- Needed: 2,000 a year, for the hand gearbox of a quarter-turn valve.
- It turns a drive shaft through 90°, anticlockwise from above to open, and idles with it when the worm is withdrawn.
- Datum: shaft axis, and the gearbox joint at z 0.
- Shaft: 18 mm, with a 6 × 6 × 25 key at z -19, on its +x side when the valve is shut.
- Worm: right-handed, single start, module 2, pitch diameter 26, lead angle 4.4°; axis along x at y -41.1, z -19. Ratio 28:1.
- Bearings: 30 mm bores, from z -33 downward and from z 0 to 9. Both must keep grease in.
- Two stop screws along y, at x ±21, z -19, with 8 mm tips at y 12, end the swing.
- Load: 24 Nm in work; 240 Nm against a stop, which is 8.5 kN at the teeth.
- The hobbing machine cuts plain cylindrical teeth only.

A throated wheel would wrap round the worm, but this hob can't cut one. Plain helical teeth at 4.4° touch over a small patch, so the wheel is 42CrMo4 with its teeth induction hardened. They are 18 mm wide.

The wheel only swings 90°, so only the sector that meets the worm is kept. This isn't just to save weight: the stop screws' tips lie 24 mm from the axis, inside the 30 mm tip radius, and a full wheel would strike them.

The sector's two flat ends, 12 mm from the axis, are the stop faces. They end at 23 mm, near the tooth roots, and then fall away at 30°, so the screws bear on solid metal and not on a cut tooth.

The hubs are the bearings, ground to 29.96 mm, each with an O-ring groove. The boss ends 0.3 mm under the joint for end play. The keyway runs right through, so the keyed shaft can slide in from above.

CAD program (FreeCAD, mm):

```python
"""Worm wheel."""

import FreeCAD as App
import Part
from FreeCAD import Vector
from math import acos, atan, cos, degrees, pi, radians, sin, sqrt, tan


def polar(r, angle, z=0):
    return Vector(r * cos(radians(angle)), r * sin(radians(angle)), z)


PLAY = 0.04
SEAL_CORD = 1.5
WORM_MODULE, PRESSURE_ANGLE, WHEEL_TEETH, WHEEL_BACKLASH = 2, 20, 28, 0.35
WORM_D = 26
LEAD_ANGLE = degrees(atan(WORM_MODULE / WORM_D))
WHEEL_R = WORM_MODULE * WHEEL_TEETH / 2 / cos(radians(LEAD_ANGLE))
THROW = 3.8
OFF_CENTRE = 15
OFFSET = polar(THROW, -OFF_CENTRE)  # in y and z, from the axis about which the worm is swung out of mesh to the worm's own
CLUTCH_Z = -18
WORM_Z = CLUTCH_Z + OFFSET.y
GEAR_DEPTH = 45
HUB_D = 30
HUB_SEAT = -33
GEAR_STOP_FACE = 12
WHEEL_W, WHEEL_BOSS_D, WHEEL_FOOT, WHEEL_TOP, WHEEL_FLOAT = 18, 36, -46, 8.5, 0.3
HUB_GROOVES = (-42.5, 3.5)
STOP_FACE_END, STOP_FACE_RELIEF = 23, 30  # each stop face ends over solid metal, and falls away across the cut tooth
DRIVE_D, KEY, KEY_SINK = 18, (6, 25), 3.5  # DIN 6885 key
KEYWAY_TOP = DRIVE_D / 2 + KEY[0] - KEY_SINK + 0.3


def turn(points):
    """Revolves corners (radius, height) about z."""
    corners = [Vector(r, 0, z) for r, z in points]
    return Part.Face(Part.makePolygon(corners + corners[:1])).revolve(Vector(0, 0, 0), Vector(0, 0, 1), 360)


def groove(r, start, width, depth):
    return turn([(r - depth, start), (r + 1, start), (r + 1, start + width), (r - depth, start + width)])


def seal_groove(r, start, cord):
    """For an O-ring in a bore of radius r: squeezed by a fifth."""
    return groove(r, start, 4 / 3 * cord, 0.8 * cord)


def gear(module, teeth, pitch_r, backlash):
    """Involute outline with a tooth on +x."""
    pressure = radians(PRESSURE_ANGLE)
    base, root, tip = pitch_r * cos(pressure), pitch_r - 1.25 * module, pitch_r + module
    low = base if base > root + 0.3 else root

    def half(r):
        roll = acos(min(base / r, 1))
        return degrees(pi / 2 / teeth - backlash / 2 / pitch_r + tan(pressure) - pressure - tan(roll) + roll)

    def arc(r, start, end):
        return Part.Arc(polar(r, start), polar(r, (start + end) / 2), polar(r, end)).toShape()

    edges = []
    for k in range(teeth):
        middle = 360 * k / teeth
        rising = [polar(r, middle - half(r)) for r in (low, (low + tip) / 2, tip)]
        falling = [polar(r, middle + half(r)) for r in (tip, (low + tip) / 2, low)]
        if low > root:
            edges.append(Part.makeLine(polar(root, middle - half(low)), rising[0]))
        edges.append(Part.Arc(*rising).toShape())
        edges.append(arc(tip, middle - half(tip), middle + half(tip)))
        edges.append(Part.Arc(*falling).toShape())
        if low > root:
            edges.append(Part.makeLine(falling[-1], polar(root, middle + half(low))))
        edges.append(arc(root, middle + half(low), middle + 360 / teeth - half(low)))
    return Part.Wire(edges)


def wheel_profile():
    """The turned blank without its rim, from its foot round to its top."""
    hub, boss = (HUB_D - PLAY) / 2, WHEEL_BOSS_D / 2
    return [(0, WHEEL_FOOT), (hub - 0.8, WHEEL_FOOT), (hub, WHEEL_FOOT + 0.8), (hub, HUB_SEAT), (boss, HUB_SEAT),
            (boss, -WHEEL_FLOAT), (hub, -WHEEL_FLOAT), (hub, WHEEL_TOP - 0.8), (hub - 0.8, WHEEL_TOP), (0, WHEEL_TOP)]


def quadrant():
    """What is left of the wheel: the teeth that meet the worm, between two stop faces."""
    def swap(p):
        return Vector(p.y, p.x, 0)

    # each stop face runs into the round boss with a fillet
    boss, fillet = WHEEL_BOSS_D / 2 + 0.5, 8.5
    y = GEAR_STOP_FACE + fillet
    centre = Vector(-sqrt((boss + fillet) ** 2 - y ** 2), y, 0)
    on_face = Vector(centre.x, GEAR_STOP_FACE, 0)
    on_boss = centre * (boss / (boss + fillet))
    middle = centre + (on_face + on_boss - centre * 2).normalize() * fillet

    relief = polar(WHEEL_R / 2, STOP_FACE_RELIEF)
    end = Vector(-STOP_FACE_END, GEAR_STOP_FACE, 0)
    side = [on_face, end, end - relief]
    corner = Vector(side[-1].x, side[-1].x, 0)
    edges = Part.makePolygon(side + [corner] + [swap(p) for p in side[::-1]]).Edges
    edges += [
        Part.Arc(swap(on_face), swap(middle), swap(on_boss)).toShape(),
        Part.Arc(swap(on_boss), polar(boss, 45), on_boss).toShape(),
        Part.Arc(on_boss, middle, on_face).toShape(),
    ]
    return Part.Face(Part.Wire(edges))


twist = degrees(WHEEL_W * tan(radians(LEAD_ANGLE)) / WHEEL_R)
spine = Part.Wire(Part.makeLine(Vector(0, 0, 0), Vector(0, 0, WHEEL_W)))
helix = Part.Wire(Part.makeHelix(360 / twist * WHEEL_W, WHEEL_W, 1))
sweep = Part.BRepOffsetAPI.MakePipeShell(spine)
sweep.setAuxiliarySpine(helix, False, 0)
sweep.add(gear(WORM_MODULE, WHEEL_TEETH, WHEEL_R, WHEEL_BACKLASH))
sweep.build()
sweep.makeSolid()
teeth = sweep.shape()
teeth.Placement = App.Placement(Vector(0, 0, WORM_Z - WHEEL_W / 2), App.Rotation(Vector(0, 0, 1), -twist / 2))
teeth = teeth.common(quadrant().extrude(Vector(0, 0, HUB_SEAT)))

wheel = turn(wheel_profile()).fuse(teeth).removeSplitter()
wheel = wheel.cut(Part.makeCylinder(DRIVE_D / 2, WHEEL_TOP - WHEEL_FOOT, Vector(0, 0, WHEEL_FOOT)))
wheel = wheel.cut(Part.makeBox(KEYWAY_TOP, KEY[0], 3 * GEAR_DEPTH, Vector(0, -KEY[0] / 2, -1.5 * GEAR_DEPTH)))
for z in HUB_GROOVES:
    wheel = wheel.cut(seal_groove(HUB_D / 2, z, SEAL_CORD))

result = wheel.removeSplitter()
Part.show(result)
```
